Wall between motor and brake in a robot joint.

- Datum: a flat ledge in the housing, where a Ø120.06 bore opens into a Ø141 chamber. Heights run toward the brake.
- Four M4 threads lie in the ledge on Ø131, at 60°, 120°, 240° and 300°. Between them, screw bosses reach in to a radius of 62.5 mm.
- The motor's rear bearing, Ø52 × 7, lies from −3.5 to 3.5 with a 1 mm shim above. It must be centred, and its thrust taken toward the brake.
- The motor's coil heads end at −2.5, between 40.5 and 57 mm out.
- The brake stands at 6, with three M3 screws on Ø83 at 30°, 150° and 270°. Its hub, Ø45, passes through.
- An encoder bracket also stands at 6, with three M3 screws at 18°, 138° and 258° and two Ø3 dowels at 30° and 150°, all on Ø102.
- Three motor leads, Ø3.8, pass at 180°, 55.5 mm out.
- Brake torque 4.2 N m. 1600 a year.

One plate has to centre a bearing, hold a brake and locate an encoder, so I machine these faces from one piece of 6061-T6 bar: turned first, then milled.

A pilot of Ø120.05, 2 mm long, centres it in the housing's bore and ends 0.5 mm short of the coils. The bearing seat is turned concentric with it, at Ø52.01, so the outer ring slides in and the shim can set the end play. A 1.5 mm lip with a Ø47 opening takes the thrust and lets the brake's hub through.

The plate is 6 mm thick above the ledge. A full disc would strike the housing's bosses, so the body is Ø120.6 and only four ears, 20 mm wide, reach out to the M4 screws.

The M3 threads run right through. The dowel holes are blind, 5 mm deep. A notch 14 mm wide lets the three leads pass side by side.

The model, in CadQuery:

```python
"""Large brake plate. The housing's ledge, height 0 in the text, lies at z = 102 here; +z runs toward the brake, and angles from +x toward +y."""

import math
import cadquery as cq

EDGE = 0.5  # lead-in chamfer
BOND = 0.06  # on the diameter of a bonded seat
TIGHT = 0.01  # off the diameter of a dowel's hole, for a press fit
REGISTER = 0.01  # on the diameter of an H6/h5 fit, which centres the wave generator or lets a bearing ring slide
DOWEL_D, DOWEL_LENGTH = 3, 10
BEARING_WIDTH = 7
SHIM = 1  # behind the rear bearing, which takes the wave generator's thrust
PLATE, PLATE_PILOT, PLATE_FLOOR = 6, 2, 1.5  # brake plate
FOOT_ANGLES, FOOT_SPREAD = (24, 144, 264), 6  # of the bracket's feet, and of the screw and the dowel from a foot's middle
BRAKE_ANGLES = (30, 150, 270)  # also the read head's screws
MOTOR_LEAD = 180
NOTCH_DEPTH, NOTCH_CORNER = 8, 3.5  # for the motor's leads
CLEAR = 4.5  # for the plate's M4 screws

d = 150  # barrel
bearing_d = 52
stator_d = 120
chamber_d = 141
plate_circle = 131
ear = 20
ear_angles = (60, 120, 240, 300)
brake_d = 90
board_d = 112
notch = 14  # for the three leads, in the brake plate

plate_seat = 102
plate_top = plate_seat + PLATE
rear_bearing = plate_top - PLATE_FLOOR - SHIM - BEARING_WIDTH
brake_circle = brake_d - 7
foot_circle = (brake_d + 2 + board_d) / 2


def around(circle, angles):
    return [(circle / 2 * math.cos(math.radians(angle)), circle / 2 * math.sin(math.radians(angle))) for angle in angles]


# Turned section, with the rear bearing's seat and the pilot
pilot, bearing, ears = (stator_d + BOND - REGISTER) / 2, (bearing_d + REGISTER) / 2, chamber_d / 2 - 0.5
plate = (
    cq.Workplane("XZ")
    .polyline([
        (bearing, rear_bearing + EDGE),
        (bearing + EDGE, rear_bearing),
        (bearing + 2.5, rear_bearing),
        (bearing + 2.5, plate_seat - PLATE_PILOT),
        (pilot - EDGE, plate_seat - PLATE_PILOT),
        (pilot, plate_seat - PLATE_PILOT + EDGE),
        (pilot, plate_seat),
        (ears, plate_seat),
        (ears, plate_top),
        (bearing - 2.5, plate_top),
        (bearing - 2.5, plate_top - PLATE_FLOOR),
        (bearing, plate_top - PLATE_FLOOR),
    ])
    .close()
    .revolve(360, (0, 0, 0), (0, 1, 0))
)

# A disc with an ear for each screw; each bar makes two opposite ears
seat = cq.Workplane("XY", origin=(0, 0, plate_seat))
outline = seat.circle(stator_d / 2 + 0.3).extrude(10, both=True)
for angle in ear_angles[:2]:
    outline = outline.union(seat.transformed(rotate=(0, 0, angle)).rect(d, ear).extrude(10, both=True))
outline = (
    outline.edges("|Z")
    .filter(lambda e: abs(math.hypot(e.Center().x, e.Center().y) - stator_d / 2 - 0.3) < 0.01 and abs(e.Center().y) > 0.01)
    .fillet(5.5)
)
plate = plate.intersect(outline)

# Notch for the motor's leads
top = cq.Workplane("XY", origin=(0, 0, plate_top))
plate = plate.cut(
    top.pushPoints(around(stator_d, [MOTOR_LEAD]))
    .rect(2 * NOTCH_DEPTH, notch)
    .extrude(-PLATE - PLATE_PILOT)
    .edges("|Z")
    .fillet(NOTCH_CORNER)
)

# Screw holes
plate = plate.copyWorkplane(top).pushPoints(around(plate_circle, ear_angles)).hole(CLEAR)
foot_screws = around(foot_circle, [angle - FOOT_SPREAD for angle in FOOT_ANGLES])
plate = plate.copyWorkplane(top).pushPoints(around(brake_circle, BRAKE_ANGLES) + foot_screws).hole(3)

# Blind dowel holes, each with its drill a little deeper
foot_dowels = around(foot_circle, [angle + FOOT_SPREAD for angle in FOOT_ANGLES[:2]])
plate = plate.copyWorkplane(top).pushPoints(foot_dowels).hole(DOWEL_D - TIGHT, DOWEL_LENGTH / 2)
plate = plate.copyWorkplane(top).pushPoints(foot_dowels).hole(DOWEL_D - 0.2, DOWEL_LENGTH / 2 + 0.6)

result = plate
```
